Behind the roller of a robot vacuum, something soft has to close the gap to the floor, so that dirt is caught and not left behind. It is bonded to the front of an upright plastic wall at the rear of the suction mouth, 152 mm wide, which spans heights of 5.5 to 10 mm above the floor. The roller's axis is 20.5 mm ahead of that wall and 19.5 mm up, and its bristles sweep a radius of 20.5. Two guard wires, 1.2 mm thick, cross the mouth fore and aft at 25 mm either side of the middle, centred 4 mm above the floor. It meets hard floors, carpet and grit; 200,000 a year.

A strip that touched a hard floor would drag and wear, so I stop 0.5 mm above it. Carpet pile reaches the strip anyway and bends it. EPDM sheet is soft enough for that. A flat outline needs no mould, only a steel-rule die.

The strip is 151 mm long, which leaves 0.5 mm at each end of the mouth. It reaches up to 9.8 mm, so 4.3 mm of its height is bonded to the wall and 5 mm hangs free.

The thickness is 1.5 mm. The bristles come closest at the strip's top edge, where they pass 2.4 mm from the wall, so 0.9 mm remains.

Two notches, 3 mm wide and open below, let the wires through. They end at 5.8 mm, which is 1.2 above the wires. They also divide the free edge into three flaps, so one large crumb lifts only its own part.

The model, in OpenSCAD:

```openscad
// Floor lip, drawn lying flat: x across the mouth from its middle, y up from the floor, z rearward from the front face to the wall.
// FLOOR_Z is the height of the wall's top edge, GUARD_Z that of its lower edge.

$fn = 96;

FLOOR_Z = 10;
CORE_HALF = 73;
WIRE_X = 25;
GUARD_Z = 5.5;
THICKNESS = 1.5;

module rect(x0, x1, y0, y1) {
    translate([x0, y0])
        square([x1 - x0, y1 - y0]);
}

// The right side, with its mirror image.
module twin() {
    children();
    mirror([1, 0]) children();
}

module notches() {
    twin() rect(WIRE_X - 1.5, WIRE_X + 1.5, 0, GUARD_Z + 0.3);
}

linear_extrude(THICKNESS)
    difference() {
        rect(-CORE_HALF - 2.5, CORE_HALF + 2.5, 0.5, FLOOR_Z - 0.2);
        notches();
    }
```
